Please design the fixed shell of a 1U fibre drawer, for dry rooms, 4,000 a year. In mm: x from the middle, y back from the rack face, z up from the bottom of the 1U space.

- Ears lie on its sides at x ±216.5; M5 screws at (y 27, z 29.6) and (85, 16.5), into clinch nuts in 6.4 holes. Each side has two more such nuts, at (157, 16.5) and (217, 29.6).
- A carriage slides inside: outer faces x ±215.2, underside z 1.3, top 11.2. Open, stop its rear dogs (x to 212.5, z to 13.5, bent up only once it is in) at y 123.5. Shut, its rear is at y 247; keep it in.
- Drawer sides, x 212.2 to 213.4, top z 11.2: hold them down at y 3 to 4. The rear wall, x ±200.5, must pass.
- The shut panel's back is at y 1.2; its top flange, underside z 42.4, reaches y 10.
- Lock discs, 7.2 across, turn 1.8 off axes at x ±207.5, z 22, from down to outboard; front y 4.4.

Loads: 50 N per lock; open, 58 N per front corner.

One folded sheet can do all of this: 1 mm DC01, turret-punched, bent and powder-coated, with no dedicated dies at 4,000 a year. It stays open below and behind.

Ledges 10.5 mm wide carry the carriage, and their front ends stop the panel. Guides lanced from the sides have their undersides at z 11.9, which leaves 0.7 mm over the carriage for bends and paint. The rear guide's back edge, at y 123.5, is the stop for the dogs. Flaps folded in behind, with faces at y 249, stand 2 mm clear of the shut carriage, so the panel always seats first.

At the mouth, a tab on each side holds the drawer down at z 11.9 and keeps the lock. Its 8.4 mm hole lies 1.6 mm below the lock's axis, so the disc passes only when it points down; turned outboard, it overlaps by 1.8 mm. At 50 N the 20 mm high tab sees about 75 MPa. The roof's front lip steps down 1.5 mm to go under the panel's flange.

The part in FreeCAD (millimetres):

```python
"""Housing."""

import FreeCAD as App
import Part
from FreeCAD import Vector
from math import radians, sin, tan

T, BEND_R, CORNER_R = 1, 1, 2
BEND = BEND_R + T
HALF_W, REAR_Y = 216.5, 246
BOTTOM_Z, TOP_Z = 0.3, 42.8
LEDGE_X = 206
ROOF_Y, SIDE_Y, SIDE_CHAMFER = 14, 6, 3
LIP_X, LIP_Y, LIP_CHAMFER = 201.5, 4.5, 3
JOG_Y, JOG_DROP, JOG_ANGLE = 13.5, 1.5, 16  # a flatter step clears the brake's die
TAB_X, TAB_Y, TAB_Z, RELIEF = 201.5, 3, (14, 34), 1.5
HOLD_Z, GUSSET_X = 11.9, (208.5, 210.5)  # gussets under the tabs hold the drawer down at this height, as the guides do the carriage
KEEP_D, KEEP_DROP = 8.4, 1.8  # set below the lock, so that its pawl passes only when it points down
NUT_HOLE = 6.4
EAR_NUTS = [(27, 29.6), (85, 16.5)]  # y, z
NUTS = EAR_NUTS + [(157, 16.5), (217, 29.6)]
GUIDE, GUIDES_Y, GUIDE_Z = (14, 5.5), (60, 116.5), HOLD_Z + T / 2  # lanced from the sides, behind the ears
BACK_STOP_X, BACK_STOP_Z = 208.5, (4, 13)  # folded in from each side, it keeps the carriage in
OVERRUN = 2  # the back stops stand clear of the shut carriage, so that the panel seats on the ledges alone
PANEL_T = 1.2
LOCK_X = 207.5
LOCK_Z = 22
KEEP_Z = LOCK_Z - KEEP_DROP + 0.2  # the drawer rides higher on its paint


def across(y):
    """Plane (x, z) at y."""
    return lambda x, z: Vector(x, y, z)


def along(x):
    """Plane (y, z) at x."""
    return lambda y, z: Vector(x, y, z)


def level(z):
    """Plane (x, y) at z."""
    return lambda x, y: Vector(x, y, z)


def outline(plane, *points):
    """Closed profile from corners (u, v) or (u, v, radius), the first of them sharp."""
    corners = [plane(*p[:2]) for p in points]
    edges = []
    last = corners[0]
    for i in range(1, len(points)):
        corner, radius = corners[i], (*points[i], 0)[2]
        if not radius:
            edges.append(Part.LineSegment(last, corner).toShape())
            last = corner
            continue
        back = (corners[i - 1] - corner).normalize()
        ahead = (corners[(i + 1) % len(corners)] - corner).normalize()
        half = back.getAngle(ahead) / 2
        start = corner + back * (radius / tan(half))
        middle = corner + (back + ahead).normalize() * (radius / sin(half) - radius)
        end = corner + ahead * (radius / tan(half))
        edges.append(Part.LineSegment(last, start).toShape())
        edges.append(Part.Arc(start, middle, end).toShape())
        last = end
    edges.append(Part.LineSegment(last, corners[0]).toShape())
    return Part.Face(Part.Wire(edges))


def folded(plane, points, t=T, r=BEND_R):
    """Section of a bent sheet, from the corners of its middle line."""
    line = [Vector(p[0], p[1], 0) for p in points]
    legs = [(b - a).normalize() for a, b in zip(line, line[1:])]
    normals = [Vector(-leg.y, leg.x, 0) for leg in legs]
    left, right = [], []
    for i, p in enumerate(line):
        before, after = normals[max(i - 1, 0)], normals[min(i, len(normals) - 1)]
        shift = (before + after) * (t / 2 / (1 + before.dot(after)))
        if i in (0, len(legs)):
            radii = (0, 0)
        elif before.cross(after).z > 0:
            radii = (r, r + t)
        else:
            radii = (r + t, r)
        left.append((p.x + shift.x, p.y + shift.y, radii[0]))
        right.append((p.x - shift.x, p.y - shift.y, radii[1]))
    return outline(plane, *left, *reversed(right))


def lance(sheet, root, size, t):
    """Tab cut toward +y of a plane that lies at its root, in the sheet's middle, and turned up along that plane's z."""
    width, length = size
    section = folded(along(-width / 2), [(-2 * t, 0), (0, 0), (0, length)], t, t / 4)
    tab = section.extrude(Vector(width, 0, 0))
    window = Part.makeBox(width, length + t, t, Vector(-width / 2, -t, -t / 2))
    tab.Placement = root
    window.Placement = root
    return sheet.cut(window).fuse(tab)


def tab_corners():
    """Corners (x, z, radius) round a lock tab, from its top to the gusset at its root."""
    return [(TAB_X, TAB_Z[1], CORNER_R), (TAB_X, TAB_Z[0], CORNER_R), (GUSSET_X[0], TAB_Z[0], 1), (GUSSET_X[1], HOLD_Z, 1)]


side_x, roof_z, ledge_z = HALF_W - T / 2, TOP_Z - T / 2, BOTTOM_Z + T / 2
housing = folded(
    across(REAR_Y), [(0, roof_z), (side_x, roof_z), (side_x, ledge_z), (LEDGE_X, ledge_z)]
).extrude(Vector(0, PANEL_T - REAR_Y, 0))

# The ledges' front ends stop the shut drawer
front = outline(
    along(0),
    (0, HOLD_Z - RELIEF), (SIDE_Y, HOLD_Z - RELIEF), (SIDE_Y, TOP_Z - BEND - SIDE_CHAMFER),
    (SIDE_Y + SIDE_CHAMFER, TOP_Z - BEND), (ROOF_Y, TOP_Z - BEND), (ROOF_Y, TOP_Z), (0, TOP_Z),
).extrude(Vector(HALF_W, 0, 0))
housing = housing.cut(front)

# Lip, stepped down under the panel's flange
foot = JOG_Y - JOG_DROP / tan(radians(JOG_ANGLE))
lip = folded(
    along(0),
    [(ROOF_Y, roof_z), (JOG_Y, roof_z), (foot, roof_z - JOG_DROP), (LIP_Y, roof_z - JOG_DROP)],
).extrude(Vector(LIP_X, 0, 0))
lip_edges = [
    e for e in lip.Edges
    if all(abs(v.X - LIP_X) < 1e-6 and abs(v.Y - LIP_Y) < 1e-6 for v in e.Vertexes)
]
lip = lip.makeChamfer(LIP_CHAMFER, lip_edges)
housing = housing.fuse(lip)

# Tab: keeps the lock, and holds down the side of the open drawer
tab = folded(
    level(HOLD_Z),
    [(side_x, SIDE_Y), (side_x, TAB_Y + T / 2), (TAB_X, TAB_Y + T / 2)],
).extrude(Vector(0, 0, TAB_Z[1] - HOLD_Z))
tab_face = outline(
    across(0), (HALF_W, TAB_Z[1]), *tab_corners(), (HALF_W, HOLD_Z)
).extrude(Vector(0, SIDE_Y, 0))
keep = Part.makeCylinder(KEEP_D / 2, SIDE_Y, Vector(LOCK_X, 0, KEEP_Z), Vector(0, 1, 0))
housing = housing.fuse(tab.common(tab_face).cut(keep))

# Back stop
stop_y = REAR_Y + OVERRUN + BEND - T / 2
back_stop = folded(
    level(BACK_STOP_Z[0]),
    [(side_x, REAR_Y - T), (side_x, stop_y), (BACK_STOP_X, stop_y)],
).extrude(Vector(0, 0, BACK_STOP_Z[1] - BACK_STOP_Z[0]))
stop_edges = [
    e for e in back_stop.Edges
    if all(abs(v.X - BACK_STOP_X) < 1e-6 for v in e.Vertexes)
    and abs(e.Vertexes[0].Z - e.Vertexes[-1].Z) < 1e-6
]
back_stop = back_stop.makeFillet(CORNER_R, stop_edges)
housing = housing.fuse(back_stop)

for y, z in NUTS:
    nut_hole = Part.makeCylinder(NUT_HOLE / 2, T, Vector(HALF_W - T, y, z), Vector(1, 0, 0))
    housing = housing.cut(nut_hole)

turn = App.Rotation(Vector(0, -1, 0), Vector(0, 0, 1), Vector(-1, 0, 0))
for y in GUIDES_Y:
    root = App.Placement(Vector(side_x, y, GUIDE_Z), turn)
    housing = lance(housing, root, GUIDE, T)

result = housing.fuse(housing.mirror(Vector(0, 0, 0), Vector(1, 0, 0))).removeSplitter()
Part.show(result)
```
